An ionizing air bar needs a body keeping 5 bar air, ±7 kV contacts and electronics apart. Datum: x from mid-row, y back from nozzle face, z from mid-plane, mm.
- Ends: x −289.5, under a 1.5 earth plate and the inlet cap, and 291. Caps fit 32 wide, on six ST2.2 screws each: (y,z) (3.5,±12), (14.5,±12), (57,±11).
- Ten M10×1.25 nozzles, 50 apart. Behind each, an M3 contact, Ø8 across, seats at y 14.5 and enters a 27.2 wide FR4 board at y 17.
- Air plugs, Ø11.4, 12 deep in both ends at y 9.
- Earth strips, 7.4×0.5, at y 9, inner faces z ±14.6.
- Rail hooks at y 54.7, z ±6.7 to ±12, pull 50 N over 20 mm at each of two sliding mounts, drawn at x ±180.
- Face z 16, y 37: Ø3.5 buttons at x −238.5, −227.5, −216.5; Ø7.2×1 windows at −201, −186, −176. Key film sinks 0.55.
- M2 countersunk screws: (x,y) (−253.5,37), (−200,47), (−158,32), (−121,39).
- 0 to 40 °C, assembled at 20; ozone; 3,000 yearly.

Air at 5 bar and 7 kV contacts share this body, so it is a PVC extrusion: it insulates, and the duct has no seam. The holes and key pocket are machined afterwards.

The 10 mm duct is reamed to 11.5 mm at both ends, because an extruded bore is too inexact to seal on. The 1.8 mm wall left there takes 0.5×5.75/1.8 = 1.6 MPa. Screw ports open through 0.9 mm slits, so the die needs no separate thin pins.

Over 20 K the PVC outgrows the FR4 by (70−14)×10⁻⁶×225×20 = 0.25 mm at the outer contacts. Their 3.8 mm holes leave 0.4 mm round an M3 thread.

Each 2 mm side wall carries half the rail's pull: 25×6.3/(20×2²/6) = 12 MPa, against about 45. The pocket lets the film sink 1 mm but halves the wall there. The same sum then gives 47 MPa, 25×6.3/(11.6×1²/6) = 81 MPa across two key holes, and about 38 MPa across two windows, so a mount's middle must stay out of x −260 to −162. The mount drawn at x −180 straddles two windows, so the mounts' designer is asked to move it 35 mm, to −145, where the wall is whole. The user can still slide it back, so the mounting instructions must bar that stretch too.

CAD program (build123d, mm):

```python
"""Housing."""

from build123d import *

LENGTH, WIDTH, THICK, CORNER, WALL, PLAY = 600, 62, 32, 4, 2, 0.2
TOP = THICK / 2
INSIDE = TOP - WALL
NOZZLES, PITCH = 10, 50
CAP_DEPTH = 9
SEAT_X = LENGTH / 2 - CAP_DEPTH
PLATE_T = 1.5  # earth plate under the inlet cap
START, END = PLATE_T - SEAT_X, SEAT_X
SEAM_Y, DUCT_Y = 57, 9
DUCT_D, PARTITION_Y = 10, 17
PORT_D, PORT_SLIT, PORT_BOSS = 1.7, 0.9, 4.6  # ports for ST2.2 screws
DUCT_SCREWS = [(DUCT_Y + dy, z) for dy in (-5.5, 5.5) for z in (-12, 12)]
BACK_SCREWS = [(SEAM_Y, z) for z in (-11, 11)]
STRIP_SEEN = 6
STRIP_W = 7.4
STRIP_T = 0.5
STRIP_Z = 14.6
STEM_D = 10
NOZZLE_HOLE, TAPPED_L = 8.8, 10  # its hole in the housing
CONTACT_Y, CONTACT_HOLE = 14.5, 3.8  # its play lets the housing grow along the board
PLUG_SEAT, PLUG_SEAT_L, SEAT_MOUTH = 11.5, 13, 12.5  # reamed, as the extruded duct is too inexact to seal
PANEL_Y = 37
KEY_X = [-238.5 + 11 * i for i in range(3)]
WINDOW_X, WINDOW_D = (-201, -186, -176), 5
WINDOW_SEAT, WINDOW_T = 7.5, 1  # a counterbore under the overlay
KEY_HOLE = 4.2
KEY_POCKET, POCKET_H = (44, 26, 4), 1  # lets the overlay sink through gap, travel and tolerance
SPACERS = [(-253.5, PANEL_Y), (-200, 47), (-158, 32), (-121, 39)]
PANEL_HOLE = 2.4
PANEL_SINK = 4.5
UP = (Align.CENTER, Align.CENTER, Align.MIN)
DOWN = (Align.CENTER, Align.CENTER, Align.MAX)


def span(u0, u1, v0, v1, radius=0):
    """A rectangle given by its four sides."""
    with BuildSketch(mode=Mode.PRIVATE) as shape:
        with Locations(((u0 + u1) / 2, (v0 + v1) / 2)):
            Rectangle(u1 - u0, v1 - v0)
        if radius:
            fillet(shape.vertices(), radius)
    return shape.sketch


def outline(grow):
    """The bar's outside section, grown all round."""
    return span(-grow, WIDTH + grow, -TOP - grow, TOP + grow, CORNER + grow)


def back_rib():
    """The wall's turned-in edge: it takes a cap screw, and the rail slides over it."""
    y, z = BACK_SCREWS[1]
    with BuildSketch(mode=Mode.PRIVATE) as rib:
        with Locations((y, z)):
            RectangleRounded(PORT_BOSS, PORT_BOSS, 1.2)
        add(span(y - PORT_BOSS / 2, SEAM_Y, z, TOP))
        fillet(rib.vertices().sort_by_distance((SEAM_Y, z + PORT_BOSS / 2))[0], 0.7)
    return rib.sketch


def housing_section():
    ports = [(y, z) for y, z in DUCT_SCREWS if z > 0]
    with BuildSketch() as void:  # keeps the walls round the duct even
        add(span(WALL, PARTITION_Y - WALL, NOZZLE_HOLE / 2 + WALL + PLAY, STRIP_Z - 1.6))
        with Locations((DUCT_Y, 0)):
            Circle(PLUG_SEAT / 2 + WALL - PLAY, mode=Mode.SUBTRACT)
        with Locations(*ports):
            Circle(PORT_BOSS / 2, mode=Mode.SUBTRACT)
        fillet(void.vertices(), 0.5)
    with BuildSketch() as section:
        add(outline(0))
        add(span(0, SEAM_Y, 0, TOP), mode=Mode.INTERSECT)
        add(span(PARTITION_Y, SEAM_Y, 0, INSIDE), mode=Mode.SUBTRACT)
        add(back_rib())
        add(void.sketch, mode=Mode.SUBTRACT)
        with Locations(*ports, BACK_SCREWS[1]):
            Circle(PORT_D / 2, mode=Mode.SUBTRACT)
        with Locations((DUCT_Y, ports[0][1])):
            Rectangle(ports[1][0] - ports[0][0], PORT_SLIT, mode=Mode.SUBTRACT)
        with Locations(BACK_SCREWS[1]):
            Rectangle(PORT_SLIT, PORT_BOSS, align=DOWN[1:], mode=Mode.SUBTRACT)
        with Locations((DUCT_Y, STRIP_Z - PLAY)):  # undercut groove of the ground strip
            Rectangle(STRIP_W + 2 * PLAY, STRIP_T + 2 * PLAY, align=UP[1:], mode=Mode.SUBTRACT)
            Rectangle(STRIP_SEEN, WALL, align=UP[1:], mode=Mode.SUBTRACT)
        mirror(about=Plane.XZ)
        with Locations((DUCT_Y, 0)):
            Circle(DUCT_D / 2, mode=Mode.SUBTRACT)
    return section.sketch


with BuildPart() as housing:
    with BuildSketch(Plane.YZ.offset(START)):
        add(housing_section())
    extrude(amount=END - START)
    with Locations(Plane.XZ), GridLocations(PITCH, 0, NOZZLES, 1):
        for d, depth in (STEM_D, TAPPED_L), (NOZZLE_HOLE, CONTACT_Y), (CONTACT_HOLE, PARTITION_Y):
            Hole(d / 2, depth)
    with Locations(Location((START, DUCT_Y), (0, -90, 0)), Location((END, DUCT_Y), (0, 90, 0))):
        CounterSinkHole(PLUG_SEAT / 2, SEAT_MOUTH / 2, PLUG_SEAT_L, 90)
    with BuildSketch(Plane.XY.offset(TOP)), Locations((KEY_X[1], PANEL_Y)):
        RectangleRounded(*KEY_POCKET)
    extrude(amount=-POCKET_H, mode=Mode.SUBTRACT)
    with Locations(*[(x, PANEL_Y, TOP) for x in KEY_X]):
        Hole(KEY_HOLE / 2, WALL)
    with Locations(*[(x, PANEL_Y, TOP) for x in WINDOW_X]):
        CounterBoreHole(WINDOW_D / 2, WINDOW_SEAT / 2, WINDOW_T, WALL)
    with Locations(*[(*p, TOP) for p in SPACERS]):
        CounterSinkHole(PANEL_HOLE / 2, PANEL_SINK / 2, WALL, 90)

result = housing.part
```
